Each long side of a robot's wrist has an oil-filled gear room that needs a cover, 3,000 a year in all. Both sides have the same layout, and the wrist works any way up.

Datum: the front gear's axis on the flat joint face. Three gears, 94 mm across, stand at 0, 90 and 180 mm to the rear and rise 6 mm above the face. The middle one runs on a pin that rises 10.5 mm and must not be able to creep out; the washers on the outer ones rise 9.5 mm. The room's mouth is a slot 104 mm wide with round ends about the outer gears.

The body's side is 142 mm high, with a round nose about the datum, and ends 296 mm to the rear. It has 13 M5 threads, given as distance to the rear and height: −61, 0; −36, ±49; 20, 90, 160 and 230, ±61; 284, ±32. Provide an M30 x 1.5 oil opening. No oil may escape onto packed goods.

The layout is symmetrical about the gears' line, so one cover fits both sides and a single pattern serves all 3,000. Sand-cast A356 gives the hollow lid shape at low weight, and only the joint face with its seal groove, the screw holes and seats, and the oil opening need machining.

The cover is 19 mm high with a 7 mm roof, which puts its inside 12 mm above the joint face. The pin ends 1.5 mm below that, so the roof keeps it in place. The hollow follows the body's slot and clears the gears by about 4 mm at their tops.

A groove 2 mm wide and 1.15 mm deep runs round the hollow, inside all the screws. It squeezes a 1.5 mm O-ring cord by 23%, which seals whichever way the wrist is turned.

The screws stand on seats 10 mm thick, sunk below the outer face. The M30 opening has 6 mm of thread in the roof on the centre line. The sides slope by 3° for moulding.

The model, in CadQuery:

```python
"""Wrist cover."""

import cadquery as cq

CLEAR = {5: 5.5}  # ISO 273
STOCK = 4  # milling cuts start 1 more than this above their face; the joint face is cast with 2 to come off

WRIST_HIGH = 142
SPUR_MODULE, SPUR_TEETH = 2, 45
SPUR_SPAN = SPUR_MODULE * SPUR_TEETH
GEAR_ROOM = 104
COVER_SCREWS = [(61, 0), *[(x, side * z) for side in (1, -1) for x, z in ((36, 49), (-20, 61), (-90, 61), (-160, 61), (-230, 61), (-284, 32))]]
COVER_HIGH, COVER_WALL, COVER_SEAT = 19, 7, 10
COVER_SEAL = GEAR_ROOM + 6
COVER_GROOVE = 2
COVER_GROOVE_DEEP = 1.15
COVER_PLUG = (-55, 0)


def side_outline(grow=0):
    """The outline of the wrist body's side and of its cover, seen square to the joint face."""
    half = WRIST_HIGH / 2 + grow
    return (
        cq.Sketch()
        .segment((0, half), (-245 - grow / 5, half))
        .segment((-296 - grow, 49 + grow * 0.7))
        .segment((-296 - grow, -49 - grow * 0.7))
        .segment((-245 - grow / 5, -half))
        .segment((0, -half))
        .arc((0, -half), (half, 0), (0, half))
        .assemble()
        .vertices("not >X")
        .fillet(20 + grow)
    )


cover_skin = (
    cq.Workplane("XY", origin=(0, 0, -2))
    .placeSketch(side_outline(-0.5))
    .extrude(COVER_HIGH + 2, taper=3)
    .faces(">Z")
    .edges()
    .fillet(10)
)

cover_room = (
    cq.Workplane("XY", origin=(-SPUR_SPAN, 0, -2))
    .slot2D(2 * SPUR_SPAN + GEAR_ROOM, GEAR_ROOM)
    .extrude(COVER_HIGH - COVER_WALL + 2, taper=6)
)

joint_face = cq.Workplane("XY", origin=(-112, 0, 0)).rect(400, 170).extrude(-(STOCK + 1))

seal_groove = (
    cq.Workplane("XY", origin=(-SPUR_SPAN, 0, 0))
    .slot2D(2 * SPUR_SPAN + COVER_SEAL + COVER_GROOVE, COVER_SEAL + COVER_GROOVE)
    .slot2D(2 * SPUR_SPAN + COVER_SEAL - COVER_GROOVE, COVER_SEAL - COVER_GROOVE)
    .extrude(COVER_GROOVE_DEEP)
)

top = cq.Workplane("XY", origin=(0, 0, COVER_HIGH))

cover = (
    cover_skin.cut(cover_room)
    .cut(joint_face)
    .cut(seal_groove)
    .copyWorkplane(top)
    .pushPoints(COVER_SCREWS)
    .cboreHole(CLEAR[5], 13, COVER_HIGH - COVER_SEAT)
    .copyWorkplane(top)
    .pushPoints([COVER_PLUG])
    .cboreHole(30, 40, 1)
)

result = cover
```
